Six keys of a chiller's control panel need a sealed, wipeable skin that clicks under a finger at 2 to 4 N. We build 1,000 panels a year.

It lies in a recess 0.5 deep, below a display filter. Datum: the middle of the filter's lower edge, and the recess floor. The recess is 174.4 wide there and runs 46.7 down, with lower corners of radius 3. Through openings of 24 × 9 come switch plungers, 3.5 across, at x 0 and ±39, 13.75 and 28.25 down. Their tops stand 0.3 above the floor. Each switch takes 1.6 N and moves 0.25. Round each pair, a field 34 × 33, centred 21 down, is sunk by a further 0.8. No plunger may be held down at rest.

A film with formed domes seals all six keys in one piece. I take PET, 0.254 mm thick: it stands wiping and repeated flexing. The domes are pressed hot over a tool, and a steel-rule die then cuts the outline to 173 × 46 mm, which leaves 0.7 mm to the recess at the sides and below.

Each dome covers its 24 × 9 mm opening. Its underside is 0.6 mm above the recess floor, so 0.3 mm of air stays over the plunger and no switch is held down. A press closes that gap and then moves the switch, 0.55 mm in all. The domes stand 0.35 mm proud of the panel, enough to feel.

Glue holds the film only outside the sunk fields. Inside them it flexes freely, and I expect it to add about 1.4 N to the switch's 1.6 N. The 3 N total has to be tested on a sample.

CAD program (FreeCAD, mm):

```python
"""Keypad, seen from outside. The origin is the middle of its underside, 23 below the brief's datum; y points up to the filter."""

import FreeCAD as App
import Part
from FreeCAD import Vector

KEY_FILM = 0.254
OVERLAY_W = 173
OVERLAY_R = 2.5
OVERLAY_TOP = -5.5
FILTER_H = 48.5
KEYPAD_H = 46
KEY = (24, 9)
KEY_R = 4
KEY_RISE = 0.6
KEY_PITCH = (39, 14.5)
KEYS_V = -75
KEYS = [(i * KEY_PITCH[0], KEYS_V + j * KEY_PITCH[1] / 2) for j in (1, -1) for i in (-1, 0, 1)]


def overlay(height, t):
    part = Part.makeBox(OVERLAY_W, height, t, Vector(-OVERLAY_W / 2, -height / 2, 0))
    # the two lower corners are rounded
    corners = [
        e for e in part.Edges
        if e.BoundBox.ZLength > t / 2 and e.CenterOfMass.y < 0
    ]
    return part.makeFillet(OVERLAY_R, corners)


KEYPAD_V = OVERLAY_TOP - FILTER_H - KEYPAD_H / 2


def rounded_rectangle(w, h, r, z):
    x, y = w / 2, h / 2
    up = Vector(0, 0, 1)
    return Part.Wire([
        Part.makeLine(Vector(-x + r, -y, z), Vector(x - r, -y, z)),
        Part.makeCircle(r, Vector(x - r, -y + r, z), up, 270, 360),
        Part.makeLine(Vector(x, -y + r, z), Vector(x, y - r, z)),
        Part.makeCircle(r, Vector(x - r, y - r, z), up, 0, 90),
        Part.makeLine(Vector(x - r, y, z), Vector(-x + r, y, z)),
        Part.makeCircle(r, Vector(-x + r, y - r, z), up, 90, 180),
        Part.makeLine(Vector(-x, y - r, z), Vector(-x, -y + r, z)),
        Part.makeCircle(r, Vector(-x + r, -y + r, z), up, 180, 270),
    ])


def key_domes(z):
    # 45 degree sides: the top is inset by the rise
    base = rounded_rectangle(KEY[0], KEY[1], KEY_R, z)
    top = rounded_rectangle(
        KEY[0] - 2 * KEY_RISE, KEY[1] - 2 * KEY_RISE, KEY_R - KEY_RISE, z + KEY_RISE
    )
    dome = Part.makeLoft([base, top], True, True)
    return [dome.translated(Vector(u, v - KEYPAD_V, 0)) for u, v in KEYS]


keypad = overlay(KEYPAD_H, KEY_FILM)
keypad = keypad.multiFuse(key_domes(KEY_FILM)).removeSplitter()
keypad = keypad.cut(key_domes(0))

result = keypad
Part.show(result)
```
